- One of two side plates of a robot arm's shoulder. It holds a shaft bearing and the arm's gear motor.
- Datum: the shoulder axis, along y; x points toward the arm, z up.
- Base plate above: underside at z = 67, with a groove 2 mm deep and 12.1 mm wide, centred on y = 26. M5 screws come down at x = −105 and x = 8.
- Bearing 6002 (32 × 9 mm), y = 20 to 29, put in from the arm's side.
- Motor axis at x = −91.4, sliding 1.5 mm each way to tension a belt. Gearbox 52 mm across, face at y = 27, 26 mm pilot 3 mm high, four M4 threads on a 40 mm circle.
- Pulleys start at y = 33. The belt guard round them starts at y = 37.5. Its back has two slots for their hubs, 36 mm wide at x = 0 and 22 mm wide at x = −91.4, both open at the top; this plate shuts them.
- Load: 393 N of belt pull; the motor weighs 1.1 kg.
- Under a cover. 72 a year.

Belt tension depends on two parallel axes, so bearing and motor belong in one plate, cut in one set-up. I mill it from 15 mm 6061-T6 plate, faced on both sides to 12 mm, +0/−0.1, so that it fits the 12.1 mm groove; 12 mm plate as rolled can be some tenths too thick. The top edge stands 2 mm into the base and is tapped M5, 14 mm deep.

The bearing seat is 31.98 mm and open toward the arm. Behind it a 3 mm lip with a 28 mm hole stops the outer ring.

The motor sits in a slotted pocket 53 mm wide, which leaves a 5 mm web for its screws. A 26.1 mm slot guides the pilot, so the motor slides straight toward the shoulder, and four 4.5 mm slots let the screws follow. All have 3 mm of travel.

A 32 × 78 mm window between the two seats takes out weight. It leaves 10 mm of metal to the bearing and about 5 mm to the pocket. The lower corners are rounded to 31 mm, one round the motor and one round the bearing.

The part in build123d (millimetres):

```python
"""Drive cheek."""

import math
from collections import namedtuple
from build123d import *

ROOF_Z = 1160  # top of the base plate, above the ground
SHOULDER_Z = 1085
BASE_T = 8
BASE_GROOVE = 2
CHEEK_T, CHEEK_Y, CHEEK_NOSE = 12, 20, 24
CHEEK_TOP = ROOF_Z - BASE_T + BASE_GROOVE - SHOULDER_Z
DRIVE_CHEEK_SCREWS = (-105, 8)
CHEEK_WINDOW, CHEEK_WINDOW_AT = (32, 78), (-42, 19)  # lightening, between the belt guard's slots, which the cheek shuts
SHOULDER_BEARING, CHEEK_LIP_D = (15, 32, 9), 28  # 6002
BELT_CENTRES = 91.4
BELT_TRAVEL = 3  # the motor slides so far in slots, to fit and tension the belt
SERVO_D = 52
SERVO_FACE = 27
SERVO_PILOT = 26
SERVO_PCD = 40
PITCH = {3: 0.5, 4: 0.7, 5: 0.8, 6: 1, 8: 1.25, 10: 1.5}
CLEAR = {3: 3.4, 4: 4.5, 5: 5.5, 6: 6.6, 8: 9, 10: 11}
LEAD = 0.5  # lead-in chamfer
SEAT_PRESS = 0.02  # of an outer ring in its seat, N7
Z = Vector(0, 0, 1)


def sin(angle):
    return math.sin(math.radians(angle))


def cos(angle):
    return math.cos(math.radians(angle))


def tan(angle):
    return math.tan(math.radians(angle))


def polar(radius, count, start=0):
    return [(radius * cos(start + 360 * k / count), radius * sin(start + 360 * k / count)) for k in range(count)]


def facing(point, way, across=None):
    """A place at the point whose z points that way."""
    return Location(Plane(origin=point, x_dir=across, z_dir=way))


Bore = namedtuple("Bore", "at way d depth tap tap_depth pitch blind ream sink", defaults=(0, 0, 0, False, False, 0))


def drilled(d, at, way, depth, **more):
    """A hole that starts at a face and runs that way."""
    return Bore(Vector(at), Vector(way), d, depth, **more)


def tapped(m, at, way, depth, blind=True, pitch=0):
    pitch = pitch or PITCH[m]
    return drilled(round(m - pitch + 0.001, 1), at, way, depth + blind * math.ceil(3 * pitch), tap=m, tap_depth=depth, pitch=pitch, blind=blind)


def drill(holes):
    """Cuts the holes into the part in hand; threads are plain, at their major diameter."""
    for h in holes:
        wide, deep = (h.tap, h.tap_depth) if h.tap else (h.d, h.depth)
        half = [(0, -1), (h.sink / 2, -1), (h.sink / 2, 0), (wide / 2, (h.sink - wide) / 2)] if h.sink else [(0, -1), (wide / 2, -1)]
        if h.blind:
            half += [(wide / 2, deep)] + [(h.d / 2, deep), (h.d / 2, h.depth)] * bool(h.tap) + [(0, h.depth + 0.3 * h.d)]
        else:
            half += [(wide / 2, deep + 1), (0, deep + 1)]
        add(facing(h.at, h.way) * spun(half), mode=Mode.SUBTRACT)


def outline(points, plane=Plane.XY):
    """A face through corners (x, y) or (x, y, radius)."""
    at, edges, ends = [Vector(*p[:2]) for p in points], [], []
    for k, p in enumerate(points):
        back, on = (at[k - 1] - at[k]).normalized(), (at[(k + 1) % len(at)] - at[k]).normalized()
        radius, half = p[2] if len(p) > 2 else 0, back.get_angle(on) / 2
        ends.append((at[k] + back * radius / tan(half), at[k] + on * radius / tan(half)))
        if radius:
            edges.append(Edge.make_three_point_arc(ends[k][0], at[k] + (back + on).normalized() * (radius / sin(half) - radius), ends[k][1]))
    edges += [Edge.make_line(ends[k - 1][1], ends[k][0]) for k in range(len(at)) if (ends[k - 1][1] - ends[k][0]).length > 1e-6]
    face = Face(Wire(edges))
    return plane * (face if face.normal_at().Z > 0 else -face)


def spun(half):
    """A solid of revolution about z from its half section (radius, z)."""
    return Solid.revolve(outline(half, Plane.XZ), 360, Axis.Z)


def fits(bearing):
    """Shaft, seat and width for a bearing."""
    return bearing[0], bearing[1] - SEAT_PRESS, bearing[2]


DRIVE_CHEEK_TAIL = -BELT_CENTRES - SERVO_D / 2 - 6
SHAFT_D, CHEEK_SEAT, SHOULDER_BEARING_W = fits(SHOULDER_BEARING)


def bearing_seat(side):
    """The seat of a shoulder bearing, open toward the arm, with a lip behind the outer ring."""
    floor = CHEEK_Y + SHOULDER_BEARING_W
    half = [(0, 0), (CHEEK_SEAT / 2 + LEAD, 0), (CHEEK_SEAT / 2 + LEAD, CHEEK_Y), (CHEEK_SEAT / 2, CHEEK_Y + LEAD), (CHEEK_SEAT / 2, floor), (CHEEK_LIP_D / 2, floor), (CHEEK_LIP_D / 2, 2 * floor), (0, 2 * floor)]
    add(Rot(X=-90 * side) * spun(half), mode=Mode.SUBTRACT)


def cheek_top_holes(places, side):
    return [tapped(5, (x, side * (CHEEK_Y + CHEEK_T / 2), CHEEK_TOP), -Z, 14) for x in places]


SERVO_SCREWS = [(x - BELT_CENTRES, z) for x, z in polar(SERVO_PCD / 2, 4, 45)]
DRIVE_CHEEK_TOP_HOLES = cheek_top_holes(DRIVE_CHEEK_SCREWS, 1)


def tension_slots(width, places=((-BELT_CENTRES, 0),)):
    with BuildSketch(Plane.XZ) as slots:
        with Locations(*places):
            SlotCenterToCenter(BELT_TRAVEL, width)
    return slots.sketch


MOTOR_RECESS, MOTOR_GUIDE = SERVO_D + 1, SERVO_PILOT + 0.1

low = -SERVO_D / 2 - 6
with BuildPart() as cheek:
    with BuildSketch(Plane.XZ.offset(-CHEEK_Y)):
        add(outline([(CHEEK_NOSE, CHEEK_TOP), (DRIVE_CHEEK_TAIL, CHEEK_TOP), (DRIVE_CHEEK_TAIL, low, 31), (CHEEK_NOSE, low, 31)]))
        with Locations(CHEEK_WINDOW_AT):
            RectangleRounded(*CHEEK_WINDOW, 7, mode=Mode.SUBTRACT)
    extrude(amount=-CHEEK_T)
    bearing_seat(1)
    extrude(tension_slots(MOTOR_RECESS), -SERVO_FACE, mode=Mode.SUBTRACT)
    extrude(tension_slots(MOTOR_GUIDE), -CHEEK_Y - CHEEK_T, mode=Mode.SUBTRACT)
    extrude(tension_slots(CLEAR[4], SERVO_SCREWS), -CHEEK_Y - CHEEK_T, mode=Mode.SUBTRACT)
    drill(DRIVE_CHEEK_TOP_HOLES)

result = cheek.part
```
